Two mirrored gear trains drive a toy's left and right tracks, and this piece stands between them and holds both. Take the upper spindle's axis and the plane midway between the trains as datum, y up. The 2.0 mm spindles run through both trains at y = 0 and −12.5. On the upper one, 18 mm crown gears have the backs of their discs 3.6 mm from the plane; on the lower one turn 20.7 mm wheels. Above stand two motors, 20.1 × 15.1 × 25 mm, with axes 8.1 mm from the plane, fronts at y = 11.9 and 6.1 mm noses pointing down. Covers close on each side 8.1 mm from the plane, each with 2.2 mm screws at (±12.3, −8) and 2.03 mm pegs, 3 long, at (±12.2, 30). At stall a motor gives 1.7 mN m on a pinion of 2.5 mm radius, which pushes the crown toward the plane. Greased; 50,000 a year.

Both trains can share one wall, so the frame is a 1.0 mm middle wall with rooms on each face, 16.2 mm thick in all. It is injection moulded in ABS and parted in that wall; each mould half forms one train's rooms.

The wall carries both spindles in 2.05 mm holes and takes the gears' end thrust. The lower room has a radius of 10.8 mm at its mouth and narrows by its draft, which leaves 0.37 mm round the wheels.

At stall the pinion's teeth press with 1.7 / 2.5 = 0.68 N, and about 0.68 × tan 20 = 0.25 N of it pushes the crown away. The force is small but acts at the disc's edge, where a tilt would let small teeth skip. A pad 3.0 × 1.2 mm stands behind the mesh, 0.1 mm from the disc.

The motors lie in pockets with 0.1 mm of play to each side. A 1.0 mm wall with a half-round seat holds each nose. Bosses of 4.4 mm take the screws.

CAD program (FreeCAD, mm):

```python
"""Track gearbox frame."""

import FreeCAD as App
import Part
from FreeCAD import Vector
import math

GAP = 0.1  # clearance to the motor and to the crown's disc
DRAFT = 0.6  # degrees
LEAD_IN = 0.3  # chamfer on the spindles' bores
SCREW_D = 2.2
PILOT_D = 1.7
BOSS_D = 2 * SCREW_D
MODULE = 0.5
PINION_TEETH = 10
WHEEL_TEETH = 40
CENTRES = MODULE * (PINION_TEETH + WHEEL_TEETH) / 2
SPINDLE_D = 2.0
MOTOR_FACE = 11.9  # from the crown's axis
CROWN_D = 18.0
CROWN_DISC = (3.1, 4.3)
TRACK_FLOOR = 0.5
BOX_WALL = 1.0
BOX_SPLIT = 7.6  # the motor's axis lies in it
WHEEL_ROOM = 10.8
PEG_D = 2.0
TRACK_MID = (0.0, -CENTRES)
TRACK_SCREWS, TRACK_PEGS = ((-12.3, -8.0), (12.3, -8.0)), ((-12.2, 30.0), (12.2, 30.0))
MOTOR_D = 20.1
MOTOR_L = 25.0
MOTOR_BOSS = 6.1
MOTOR_ROOM = MOTOR_D / 2 + GAP  # from its axis to the wall of its pocket
LEAN = math.tan(math.radians(DRAFT))
UP = Vector(0, 0, 1)


def arc(x, y, radius, start, end):
    """Three points of an arc, its angles in degrees."""
    angles = [math.radians(a) for a in (start, (start + end) / 2, end)]
    return [Vector(x + radius * math.cos(a), y + radius * math.sin(a), 0) for a in angles]


def outline(items):
    """A closed wire through arcs (three points) and corners (one point), with lines between them."""
    edges = []
    for item, following in zip(items, items[1:] + items[:1]):
        if len(item) == 3:
            edges.append(Part.Arc(*item).toShape())
        if item[-1].distanceToPoint(following[0]) > 1e-6:
            edges.append(Part.LineSegment(item[-1], following[0]).toShape())
    return Part.Wire(edges)


def drafted(plan, z0, z1):
    """Lofts a plan from z0 to z1, narrowing by the draft on its way; plan(inset) gives its wire on XY."""
    foot = plan(0).translated(Vector(0, 0, z0))
    head = plan(abs(z1 - z0) * LEAN).translated(Vector(0, 0, z1))
    return Part.makeLoft([foot, head], True, True)


def block(length, width, z0, z1, at=(0, 0)):
    def plan(inset):
        x, y = length / 2 - inset, width / 2 - inset
        corners = [(-x, -y), (x, -y), (x, y), (-x, y)]
        return outline([[Vector(at[0] + u, at[1] + v, 0)] for u, v in corners])

    return drafted(plan, z0, z1)


def post(d, z0, z1, place):
    """A round post or hole that is d across at z0 and narrows towards z1."""
    height = abs(z1 - z0)
    radii = (d / 2, d / 2 - height * LEAN)
    if z1 < z0:
        radii = radii[::-1]
    return Part.makeCone(radii[0], radii[1], height, Vector(place[0], place[1], min(z0, z1)), UP)


def gear_room(inset):
    """The plan of the room round the crown's axis: square towards its motor, with an arm to the middle spindle."""
    r = WHEEL_ROOM - inset
    return outline([arc(*TRACK_MID, r, -180, 0), [Vector(r, r, 0)], [Vector(-r, r, 0)]])


def box_plan(inset):
    """The outline round such a room and its motor, with ears."""
    inset = max(inset, 0.001)  # the inner corners are rounded by the inset, and need an edge at the foot too
    side = WHEEL_ROOM + BOX_WALL
    motor = MOTOR_ROOM + BOX_WALL

    # where the screw's ear leaves the side
    x, y = TRACK_SCREWS[1]
    r = BOSS_D / 2
    low = y - math.sqrt(r**2 - (x - side) ** 2)
    toe = math.degrees(math.atan2(y - low, x - side))
    slope = math.atan2(y, x) + math.pi / 2
    high = (r - side * math.cos(slope)) / math.sin(slope)
    slope = math.degrees(slope)

    peg_x, peg_y = TRACK_PEGS[1]
    right = [
        arc(side, low, inset, 180, toe),
        arc(x, y, r - inset, toe - 180, slope),
        arc(side, high, inset, slope - 180, -180),
        [Vector(side - inset, side - inset, 0)],
        arc(motor, side, inset, -90, -180),
        arc(motor, peg_y - PEG_D, inset, 180, 90),
        arc(peg_x, peg_y, PEG_D - inset, -90, 90),
        arc(motor, peg_y + PEG_D, inset, -90, -180),
        [Vector(motor - inset, MOTOR_FACE + MOTOR_L - inset, 0)],
    ]
    left = [[Vector(-p.x, p.y, 0) for p in reversed(item)] for item in reversed(right)]
    return outline([arc(*TRACK_MID, side - inset, -180, 0)] + right + left)


def box_rooms(part, floor):
    """Cuts the gears' room and the motor's pocket, and half of the seat for its nose in the wall between them."""
    part = part.cut(drafted(gear_room, BOX_SPLIT, floor))
    part = part.cut(block(2 * MOTOR_ROOM, MOTOR_L + 2 * GAP, BOX_SPLIT, floor, (0, MOTOR_FACE + MOTOR_L / 2)))
    nose = Part.makeCylinder(
        (MOTOR_BOSS + GAP) / 2, 4 * BOX_WALL, Vector(0, MOTOR_FACE - 2 * BOX_WALL, BOX_SPLIT), Vector(0, 1, 0)
    )
    return part.cut(nose)


def crown_pad():
    """Backs the crown's disc behind its mesh, so that the teeth cannot be pushed apart."""
    return block(3.0, 1.2, 0, CROWN_DISC[0] - GAP, (0, CROWN_D / 2 - 1))


def make_track_gearbox_frame():
    """Its middle wall parts the two trains, and takes the thrust of their gears.

    z = 0 is one face of that wall, 0.5 from the plane midway between the trains; x and y start from the upper spindle's axis.
    """
    part = box_rooms(drafted(box_plan, -TRACK_FLOOR, BOX_SPLIT), 0)

    for x, y in TRACK_SCREWS:
        boss = post(BOSS_D, 0, BOX_SPLIT, (x, y))
        boss.rotate(Vector(x, y, 0), UP, 90 + math.copysign(27, x))  # its seam lies within the wall
        part = part.fuse(boss)
    part = part.fuse(crown_pad()).removeSplitter()

    for place in TRACK_SCREWS:
        part = part.cut(post(PILOT_D + 0.15, BOX_SPLIT, -TRACK_FLOOR, place))
    for place in TRACK_PEGS:
        part = part.cut(post(PEG_D, BOX_SPLIT, -TRACK_FLOOR, place))

    radius = (SPINDLE_D + 0.05) / 2
    for x, y in ((0, 0), TRACK_MID):
        part = part.cut(Part.makeCylinder(radius, TRACK_FLOOR, Vector(x, y, -TRACK_FLOOR)))
        part = part.cut(Part.makeCone(radius, radius + LEAD_IN, LEAD_IN, Vector(x, y, -LEAD_IN)))

    return part.fuse(part.mirror(Vector(0, 0, -TRACK_FLOOR), UP))


result = make_track_gearbox_frame()
Part.show(result)
```
